A radar under a spraying drone's tank measures the height over the crop, and this part holds it there. The radar is 62 × 66 mm, weighs 75 g and has four M3 threads in its back on a 36 mm square; its back must stand 42 mm off the tank's fixing plane and parallel to it, which brings its front about level with the drain fitting nearby. The tank offers two M5 inserts, 44 mm to either side of the radar's centre and both 18 mm off its centre line, pesticide drips on everything, climbs reach 2.4 g, and we need 1,000 a year.

The load is under 2 N, so what matters is a steady stand-off at a low price. One strip of 1.5 mm aluminium, cut by laser and bent four times into a hat, gives that without a tool of its own. Anodising protects it.

The hat's top lies 42 mm up and is 63.5 mm over the walls, so the 62 mm radar sits across it. The strip is 52 mm wide, which leaves 8 mm from the centres of the radar's screw holes to the edge. Those four holes are 3.4 mm; their screws go in from inside the hat, through the open side between its feet, before it is put on the tank.

Two feet, each with a 5.5 mm hole, reach out to the inserts. The holes lie 12 mm outside the walls, so an M5 head and its key clear the bend. Two walls, one on each side, keep the radar from nodding as a single upright would.

The part in OpenSCAD (millimetres):

```openscad
// Height bracket. Z = 0 is the tank's fixing plane and Z points away from the tank, so the part hangs the other way up; X = Y = 0 is the radar's centre.

$fn = 96;
eps = 0.01;

// clearance holes by thread
CLEAR_3 = 3.4;
CLEAR_5 = 5.5;
RADAR_SCREW = 18;
BRACKET_T = 1.5;
BRACKET_W = 52;
BRACKET_SPAN = 62;
BRACKET_FOOT = 22;
BRACKET_SCREW = [44, -18];
HEIGHT_STAND = 42;

// Upright holes at the given [x, y], from z0 to z1.
module posts(d, spots, z0, z1) {
    for (p = spots)
        translate([p.x, p.y, z0 - eps])
            cylinder(d = d, h = z1 - z0 + 2 * eps);
}

function corners(x, y) = [for (u = [1, -1], v = [1, -1]) [u * x, v * y]];

function reversed(line) = [for (i = [len(line) - 1 : -1 : 0]) line[i]];

// A half line of points, carried on by its mirror image across x = 0.
function mirrored(half) = concat(half, [for (p = reversed(half)) [-p.x, p.y]]);

// A quarter turn about c, from angle a by turn.
function bend(c, r, a, turn) =
    let (n = $fn / 4)
    [for (i = [0 : n]) c + r * [cos(a + turn * i / n), sin(a + turn * i / n)]];

BRACKET_SCREWS = [for (way = [1, -1]) [way * BRACKET_SCREW.x, BRACKET_SCREW.y]];

// A face of a radar's bracket, at distance d outside the sheet's middle line: two feet, two walls and the radar's seat.
function hat_line(stand, d) =
    let (
        half = BRACKET_SPAN / 2,
        r = 1.5 * BRACKET_T,
        low = BRACKET_T / 2,
        high = stand - BRACKET_T / 2
    )
    mirrored(concat(
        [[half + BRACKET_FOOT, low + d]],
        bend([half + r, low + r], r - d, 270, -90),
        bend([half - r, high - r], r + d, 0, 90)
    ));

RADAR_SCREWS = corners(RADAR_SCREW, RADAR_SCREW);

module radar_bracket(stand) {
    difference() {
        rotate([90, 0, 0])
            linear_extrude(height = BRACKET_W, center = true)
                polygon(concat(
                    hat_line(stand, BRACKET_T / 2),
                    reversed(hat_line(stand, -BRACKET_T / 2))
                ));
        posts(CLEAR_5, BRACKET_SCREWS, 0, BRACKET_T);
        posts(CLEAR_3, RADAR_SCREWS, stand - BRACKET_T, stand);
    }
}

radar_bracket(HEIGHT_STAND);
```
